This part holds the steering bearings of a pedestrian-steered machine's drive wheel, and is fixed in two steel plates whose holes will be cut to suit it: one 12 mm thick with its underside at height 0, the other 8 mm thick with its underside at 42 mm. Inside go two taper roller bearings, 68 mm outside and 19 mm wide, with their outer ends at 0 and 50 mm, and beyond each a 68 × 7 mm shaft seal against rain and cement dust. The wheel pushes up through the lower bearing with as much as 6.2 kN, a plate that steers with the wheel passes at -12 mm, and 150 are needed a year.

Everything inside is round and 68 mm across, so one seat at each end can take both bearing and seal. I turn the housing from thick S355 tube, 84 mm outside and 66 mm long, which leaves 4 mm above the steering plate. Each seat is 27 mm deep: 19 for the bearing, 7 for the seal and 1 between them.

The 12 mm left in the middle is bored to 61 mm and forms both shoulders. The lower one carries the wheel load on about 700 mm², only 9 MPa. An 8 mm wall surrounds the seats and gives the welds to both plates something solid. Those welds would distort a finished bore, so the lathe leaves stock and the seats are bored to 67.95 mm afterwards, a light press fit. Both ends are alike, with small lead-in chamfers.

CAD program (CadQuery, mm):

```python
"""Steering housing. z = 0 is its lower end, 8 mm below the underside of the 12 mm plate (the brief's height 0).

stock: what the lathe leaves in the seats, which are bored after welding."""

import cadquery as cq

SEAT_PRESS = 0.05
STEER_BEARING = (40, 68, 19)
SEAL_W = 7
HOUSING_D = 84
HOUSING_H = 66
SEAT_DEEP = SEAL_W + 1 + STEER_BEARING[2]

stock = 0

seat, out, shoulder = (STEER_BEARING[1] - SEAT_PRESS) / 2, HOUSING_D / 2, STEER_BEARING[1] / 2 - 3.5
low = [(shoulder, SEAT_DEEP), (seat - stock, SEAT_DEEP), (seat - stock, 0.7 + stock), (seat + 0.7, 0), (out - 1, 0), (out, 1)]

result = (
    cq.Workplane("XZ")
    .polyline(low + [(r, HOUSING_H - z) for r, z in low[::-1]])
    .close()
    .revolve(360, (0, 0), (0, 1))
)
```
